The main brush of a robot vacuum is a hollow ABS tube that turns at 1,200 rpm. One end is driven. The other needs a plug that carries the tube in a ball bearing.

Take the tube's end face as zero. Inwards, its bore is 19 mm across and narrows by 0.15 mm over the first 8 mm. Outside, the tube measures 22.8 mm there. Outwards, the bearing (6 x 13 x 5) sits from 3.7 to 8.7 mm, in a fixed cap. Only its inner ring, 8.2 mm across, may be touched.

If something jams, the brush pulls sideways with up to 11 N at this end. Dust, hair and damp are everywhere, and the user takes the brush out to clean it, bearing and all. 300,000 a year.

Loads are small, so fit and cleanliness decide. Acetal is stable in damp and holds close sizes from the mould.

The spigot is 8 mm deep and 0.06 mm larger than the bore. It narrows with it by 0.15 mm, so it grips over its whole length. A flange 1.4 mm thick and as wide as the tube covers the joint and leaves hair no edge to catch on.

The stub is 6.08 mm across, for a press fit in the bearing, and long enough to pass right through it. A step 8 mm across ends at 3.6, so it can touch only the inner ring. Under 11 N, acting 2.6 mm beyond the step, the stub sees less than 2 MPa.

The stub has a 2.8 mm hole through it and the spigot is a thin ring. Most walls are thus between 1.4 and 2 mm; only the step is thicker, at 2.6.

The model, in CadQuery:

```python
"""Brush plug."""

import cadquery as cq

CORE_R = 11.4, 10  # at the brush's right and left end

r = CORE_R[0] - 1.9 + 0.03
plug = (
    cq.Workplane("XZ")
    .polyline([
        (1.4, -9),
        (3.04, -9),
        (3.04, -3.6),
        (4, -3.6),
        (4.1, -1.4),
        (CORE_R[0], -1.4),
        (CORE_R[0], 0),
        (r, 0),
        (r - 0.075, 8),
        (r - 1.7, 8),
        (r - 1.9, 0.6),
        (1.5, 0.6),
    ])
    .close()
    .revolve(360, (0, 0, 0), (0, 1, 0))
)

result = plug
```
